Two small pumps feed the left and right spray heads of a drone; seen from their motors they turn in opposite directions, and one impeller has to serve both, 4,000 a year. Its shaft is 6 mm with a flat 2.5 mm from the axis, 8 mm long beyond a shoulder and tapped M3; from that shoulder, the drive's face lies 1 mm behind, and the chamber, 54 mm across, ends 16 mm ahead, with a 23 mm inlet in the middle of its end wall. At 8,000 rpm and 0.12 N m it should deliver 3 L/min at about 2 bar, in farm chemicals that carry fine powder.

Tip speed sets the pressure. At 48 mm and 8,000 rpm it is 20 m/s, and half of ρv² is 2 bar; the true figure has to be tested. The chamber leaves 3 mm all round for the liquid to collect.

Seven straight radial vanes pump equally well in either direction, so one mould serves both sides. Curved vanes would gain some efficiency but need two parts. The vanes start 9.5 mm from the axis, inside the inlet's edge and clear of the hub, so liquid can enter between them. They reach 15 mm from the shoulder and run 1 mm from the chamber's end wall, which limits leakage over their tips but lets powder through.

A 2.5 mm back plate joins them. The hub is 10 mm long, is driven by the shaft's flat and is held by an M3 screw. Glass-filled PPS resists the chemicals and holds these gaps. It is moulded with a straight draw along the axis.

CAD program (build123d, mm):

```python
"""Impeller. Straight vanes, so that it serves both pumps."""

import math
from build123d import *

DRAFT = 1  # mouldings
SKIN = 2.5  # thickness of the back plate
CLEAR = {3: 3.4, 4: 4.5, 5: 5.5, 6: 6.6}
SHAFT_D = 6
SHAFT_FLAT = 2.5
IMPELLER_D = 48
IMPELLER_H = 15
Z = Vector(0, 0, 1)


def tan(degrees):
    return math.tan(math.radians(degrees))


def outline(corners, plane=Plane.XY):
    """A sketch through corners (x, y) or (x, y, radius)."""
    with BuildSketch(plane) as sketch:
        Polygon(*[c[:2] for c in corners], align=None)
        for radius in sorted({c[2] for c in corners if len(c) > 2 and c[2] > 0}):
            fillet([v for v in sketch.vertices() if any(c[2:] == (radius,) and math.dist(c[:2], (v.X, v.Y)) < 0.001 for c in corners)], radius)
    return sketch.sketch


def oblong(w, h, r=0, x=0, y=0):
    return [(x + i * w / 2, y + j * h / 2, r) for i, j in ((-1, -1), (1, -1), (1, 1), (-1, 1))]


def inset(corners, wall):
    """The same outline, one wall further in."""
    flat = [Vector(*c[:2]) for c in corners]
    turn = math.copysign(1, sum(a.cross(b).Z for a, b in zip(flat, flat[1:] + flat[:1])))
    moved = []
    for k, (here, corner) in enumerate(zip(flat, corners)):
        a, b = (here - flat[k - 1]).normalized(), (flat[(k + 1) % len(flat)] - here).normalized()
        there = here + Z.cross(a + b) * (turn * wall / (1 + a.dot(b)))
        radius = corner[2] if len(corner) > 2 else 0
        moved.append((there.X, there.Y, radius and max(radius - wall * turn * math.copysign(1, a.cross(b).Z), 0.5)))
    return moved


def lofted(rows):
    """A solid ruled through rows of (z, corners)."""
    with BuildPart() as body:
        loft([outline(corners, Plane.XY.offset(z)).face() for z, corners in rows], ruled=True)
    return body.part


def slab(corners, z0, z1, draft=0):
    """An outline at z0, drawn up or down to z1; it narrows by the draft on its way."""
    if draft:
        return lofted([(z0, corners), (z1, inset(corners, abs(z1 - z0) * tan(draft)))])
    with BuildPart() as body:
        extrude(outline(corners, Plane.XY.offset(z0)), z1 - z0, Z)
    return body.part


def spun(profile):
    """A profile of (r, z) revolved about z."""
    with BuildPart() as body:
        revolve(outline(profile, Plane.XZ), Axis.Z)
    return body.part


def peg(d, z0, z1, draft=0):
    """A round boss or hole, d across at z0; it narrows by the draft toward z1, or widens if that is negative."""
    return spun([(0, z0), (d / 2, z0), (d / 2 - abs(z1 - z0) * tan(draft), z1), (0, z1)])


def cut(*shapes):
    """Takes the shapes out of the part that is being built."""
    add(list(shapes), mode=Mode.SUBTRACT)


def flatted(z0, z1, draft=0):
    """The flatted shaft of the small motors, or a seat for it that opens toward z1."""
    return peg(SHAFT_D, z0, z1, -draft) - slab(oblong(4, 8, 0, SHAFT_FLAT + 2), z0, z1, draft)


with BuildPart() as impeller:
    add([peg(IMPELLER_D, 0, SKIN, DRAFT), peg(SHAFT_D + 5, 0, 10, DRAFT)])
    vane = slab(oblong(14, 2.4, 0.8, IMPELLER_D / 2 - 7.5), 1, IMPELLER_H, DRAFT)
    with PolarLocations(0, 7):
        add(vane)
    cut(flatted(8, 0, 0.6), peg(CLEAR[3], 8, 10))

result = impeller.part
```
